A search drone has an opening over its right-hand electronics bay, 143 x 66 mm with 4.5 mm corners, in an upper skin 0.95 mm thick, gently curved but for the inboard 12 mm, where it sweeps up by 5 to 7 mm toward the body, and needs 50 covers a year that continue the skin's surface. Measured inward from the opening's edge, a lip reaches 5 mm under the cover and carries a foam strip centred at 2.3 mm, which is to be squeezed from 1.5 to 1 mm and then pushes back with 4 N in all; on the lengthwise centreline, 7.5 mm in from either end, the lip has a 6 mm magnet in a cup 11.2 mm across, which pulls with 6 N on a like magnet under the cover. Flight adds about 2 N of suction, and the cover must seal in showers from -20 to 40 °C, yet come off when pushed from inside.

Two magnets hold 12 N against 6 N of foam and suction, so holding is easy. Keeping the long edges down between magnets 128 mm apart is harder, since a plain 0.95 mm sheet would bow off the foam.

I therefore put a rim on the inside, 1.2 mm wide and reaching 8 mm below the outer face. With the sheet, taken as flat, it has a second moment of area of about 287 mm⁴, and sags 5 x 6 N x 128³ / (384 x 1,700 MPa x 287) = 0.34 mm at room temperature. At 40 °C PA12 keeps only about 1,200 MPa, and the sag grows to 0.48 mm, just less than the foam's 0.5 mm of squeeze. The true sag is smaller, since the foam's push fades as it opens. Two cross ribs tie its long sides together.

The rim stands 6 mm inside the opening's edge, so it clears the lip by 1 mm, and it bends round the magnet cups with 2 mm to spare. A gap of 0.6 mm all round lets the cover lift freely.

Sintered PA12 gives the curved sheet and its thin ribs in one piece without a mould, which suits 50 a year. It is painted.

The part in build123d (millimetres):

```python
"""Right shoulder hatch, where it sits on the aircraft: x to the left from the centreline, y aft, z up from the wing's chord plane.

The middle of its opening is at x = -111, y = -52.5. It is built as the left hatch, and mirrored at the end.
"""

import functools
import math
from bisect import bisect
from build123d import *

SIDES = (1, -1)  # left, right; also upper, lower
GLUE = 0.15
SKIN = 0.95
INNER = SKIN + GLUE  # depth of whatever is bonded under the skin
CREASE_X = 150
SEAM_X = 332
TIP_X = 918
NOSE_Y, LEAD_Y, TRAIL_Y, TAIL_Y, CONE_END_Y = -380, -170, 198, 222, 293
CHORD = TRAIL_Y - LEAD_Y
SWEEP = 30
EDGE = 1.2  # half of the trailing edge's thickness
LEAD = ((-15, -378), (0, NOSE_Y), (15, -378), (30, -371), (44, -358), (56, -338), (66, -311), (77, -278), (90, -244), (106, -213), (127, -187), (CREASE_X, LEAD_Y))
TRAIL = ((-40, 232), (0, 236), (40, 232), (60, TAIL_Y), (80, 210), (108, 202), (CREASE_X, TRAIL_Y), (SEAM_X, TRAIL_Y))
OUTER_TRAIL = ((300, TRAIL_Y), (SEAM_X, TRAIL_Y), (420, 199), (500, 210), (600, 236), (700, 268), (TIP_X, 338), (950, 348))
AEROFOIL = ((0, 0, 0, 0, 0), (2, 9, 6, 8, 5), (6, 16, 9.5, 9, 4), (12, 22, 12, 5, 2), (20, 25, 13, 2, 2), (27, 25, 14, 1, 3),
            (40, 21, 15, 4, 5), (50, 16, 15, 7, 8), (62, 10, 14, 10, 9), (75, 4, 10, 9, 8), (87, 1.5, 5, 5, 5), (100, 0, 0, 0, 0))
BODY = ((NOSE_Y, 1, 0, 0, 3), (-372, 26, 5, 5, 3), (-357, 44, 14, 15, 3.5), (-338, 55, 22, 26, 4), (-305, 67, 32, 38, 4),
        (-255, 83, 41, 48, 4), (-200, 92, 47, 52, 4.5), (-150, 94, 49, 52, 4.5), (-90, 94, 47, 52, 4.5), (15, 92, 38, 47, 4),
        (100, 86, 31, 38, 3.3), (170, 70, 26, 29, 2.8), (TAIL_Y, 52, 24, 24, 2.4), (250, 42, 23, 23, 2.4), (CONE_END_Y, 30, 21, 21, 2.4))
HATCHES = {"nose": ((61, -156, 12), (56, -300, 150), (43, -350, 30), (15, -368, 30)), "middle": ((61, 13, 12), (61, -135, 12)),
           "rear": ((53, 174, 14), (58, 38, 14)), "shoulder": ((33, 19, 4.5), (33, -124, 4.5))}
SHOULDER_X = 111
HATCH_GAP = 0.6
LIP = 5
HATCH_RIM_AT, HATCH_RIB_WIDE, CUP_ROOM = LIP + 1, 1.2, 7.6
HATCH_RIB_DEEP = {"nose": 10, "middle": 8, "rear": 8, "shoulder": 8}
HATCH_RIB_Y = {"nose": (-335, -302, -242, -190), "middle": (-97, -25), "rear": (60, 152), "shoulder": (-102, -3)}
MAGNET_H = 2
MAGNETS = {"nose": ((52.5, -174), (-52.5, -174)), "middle": ((53.5, -112), (-53.5, -112), (53.5, -10), (-53.5, -10)),
           "rear": ((25, 45.5), (-25, 45.5), (35, 166.5), (-35, 166.5)),
           "shoulder": tuple((way * SHOULDER_X, y) for way in SIDES for y in (-116.5, 11.5))}


@functools.cache
def slopes(rows, column):
    rates = [(b[column] - a[column]) / (b[0] - a[0]) for a, b in zip(rows, rows[1:])]
    return [r[0] for r in rows], [rates[0], *(2 * p * q / (p + q) if p * q > 0 else 0 for p, q in zip(rates, rates[1:])), rates[-1]]


def curve(rows, at, column=1):
    """A fair curve through a column of a table, which never overshoots its rows."""
    places, rates = slopes(rows, column)
    k = min(max(bisect(places, at) - 1, 0), len(rows) - 2)
    step = places[k + 1] - places[k]
    t = min(max((at - places[k]) / step, 0), 1)
    return ((1 + 2 * t) * rows[k][column] + t * step * rates[k]) * (1 - t) ** 2 + ((3 - 2 * t) * rows[k + 1][column] + (t - 1) * step * rates[k + 1]) * t * t


ROUND_NOSED = tuple((math.sqrt(row[0] / 100), *row[1:]) for row in AEROFOIL)


def aerofoil(u, side, size=1.0):
    """Height of the section at the share u of its chord."""
    return size * curve(ROUND_NOSED, math.sqrt(u), 1 if side > 0 else 2) + EDGE * u


def edges_at(x, outer):
    """Leading and trailing edge of the outer wing or of the centre section."""
    if outer:
        return LEAD_Y + (x - SEAM_X) * math.tan(math.radians(SWEEP)), curve(OUTER_TRAIL, x)
    return curve(LEAD, abs(x)), curve(TRAIL, abs(x))


def hump(x, y, side, half):
    return curve(BODY, y, 2 if side > 0 else 3) * max(1 - (abs(x) / half) ** curve(BODY, y, 4), 0) ** 1.5


def height(x, y, side, outer=False):
    """Distance of the upper or lower surface from the chord plane: wing and body, blended."""
    lead, trail = edges_at(x, outer)
    u = min(max((y - lead) / (trail - lead), 0), 1)
    if outer:
        return aerofoil(u, side, (trail - lead) / CHORD)
    fairing = max(1 - (x / CREASE_X) ** 2, 0) ** 2 * curve(ROUND_NOSED, math.sqrt(u), 3 if side > 0 else 4)
    return math.hypot(aerofoil(u, side) + fairing, hump(x, y, side, curve(BODY, y)))


def on_skin(x, y, side=1, outer=False):
    """The plane that touches the skin there, its z pointing out."""
    lean_x, lean_y = (height(x + dx, y + dy, side, outer) - height(x - dx, y - dy, side, outer) for dx, dy in ((0.5, 0), (0, 0.5)))
    return Plane((x, y, side * height(x, y, side, outer)), x_dir=(1, 0, side * lean_x), z_dir=(-lean_x, -lean_y, side))


def section(x, side, depth, outer=False):
    """Half a section at x, depth under the outside, closed 4 past the chord plane."""
    def spot(x, s):
        lead, trail = edges_at(x, outer)
        y = lead + (trail - lead) * s * s * (2 - s)
        return Vector(x, y, side * height(x, y, side, outer))

    points = []
    for s in (k / 36 for k in range(37)):
        along = spot(x, min(s + 0.002, 1)) - spot(x, max(s - 0.002, 0))
        across = Vector(1, 0, 0) if abs(x) >= CREASE_X and not outer else spot(x + 0.2, s) - spot(x - 0.2, s)
        points.append(spot(x, s) - across.cross(along).normalized() * side * depth)
    slant = edges_at(x + 0.5, outer)[1] - edges_at(x - 0.5, outer)[1]
    points[-1] = Vector(x, edges_at(x, outer)[1] - depth * math.hypot(1, slant), points[-1].Z)  # the trailing edge is closed, as its bond face
    first, last = points[0], points[-1]
    foot = [last, Vector(last.X, last.Y, -4 * side), Vector(first.X, first.Y, -4 * side), first]
    return points, foot


def section_wire(x, side, depth, outer=False, flat=False):
    points, foot = ([Vector(x, p.Y, p.Z) if flat else p for p in row] for row in section(x, side, depth, outer))
    return Wire([Edge.make_spline(points, parameters=list(range(len(points)))), *(Edge.make_line(a, b) for a, b in zip(foot, foot[1:]))])


@functools.cache
def body_loft(side, depth=0):
    """Half of the blended body, from crease to crease."""
    return Solid.make_loft([section_wire(CREASE_X * k / 20, side, depth) for k in range(-20, 21)])


def rounded(corners):
    """A polygon from (x, y, radius)."""
    with BuildSketch() as plan:
        turn = sum(a[0] * b[1] - b[0] * a[1] for a, b in zip(corners, [*corners[1:], corners[0]]))
        Polygon(*[c[:2] for c in (corners if turn > 0 else corners[::-1])], align=None)
        for x, y, radius in corners:
            if radius:
                fillet(plan.vertices().sort_by_distance((x, y, 0))[0], radius)
    return plan.sketch


def both_halves(corners):
    return [*corners, *((-x, y, radius) for x, y, radius in corners[::-1])]


def hatch_plan(name, grow=0):
    """The opening of a hatch; the shoulder hatch is the left one."""
    with BuildSketch() as plan:
        with Locations((SHOULDER_X if name == "shoulder" else 0, 0)):
            add(rounded(both_halves(HATCHES[name])))
        if grow:
            offset(amount=grow, kind=Kind.ARC if grow > 0 else Kind.INTERSECTION)
    return plan.sketch


def within_rim(name, depth):
    """What lies that far inside the outer face of a hatch's rim."""
    with BuildSketch() as plan:
        if name == "shoulder":
            with Locations((SHOULDER_X, 0)):
                add(rounded(both_halves([(x - HATCH_RIM_AT - depth, y - math.copysign(HATCH_RIM_AT + depth, y), 2 - depth) for x, y, _ in HATCHES[name]])))
        else:
            add(hatch_plan(name, -HATCH_RIM_AT - depth))
        with Locations(*[tuple(on_skin(*spot).offset(-INNER - MAGNET_H).origin)[:2] for spot in MAGNETS[name]]):
            Circle(CUP_ROOM + depth, mode=Mode.SUBTRACT)
    return plan.sketch


def hatch_ribs(name):
    """They rise past the skin, and are trimmed with their hatch."""
    with BuildPart() as ribs:
        with BuildSketch():
            add(within_rim(name, HATCH_RIB_WIDE))
            with Locations(*[(0, y) for y in HATCH_RIB_Y[name]]):
                Rectangle(2 * CREASE_X, HATCH_RIB_WIDE, mode=Mode.SUBTRACT)
        pockets = extrude(amount=80, dir=(0, 0, 1), mode=Mode.PRIVATE)
        extrude(within_rim(name, 0), amount=80, dir=(0, 0, 1))
        add(pockets, mode=Mode.SUBTRACT)
        add(Pos(0, 0, -HATCH_RIB_DEEP[name]) * body_loft(1), mode=Mode.SUBTRACT)
    return ribs.part


@functools.cache
def hatch(name):
    with BuildPart() as cover:
        extrude(hatch_plan(name, -HATCH_GAP), amount=80)
        add(body_loft(1, SKIN), mode=Mode.SUBTRACT)
        add(hatch_ribs(name))
        add(body_loft(1), mode=Mode.INTERSECT)
    return cover.part


piece = hatch("shoulder")

result = mirror(piece, Plane.YZ)
```
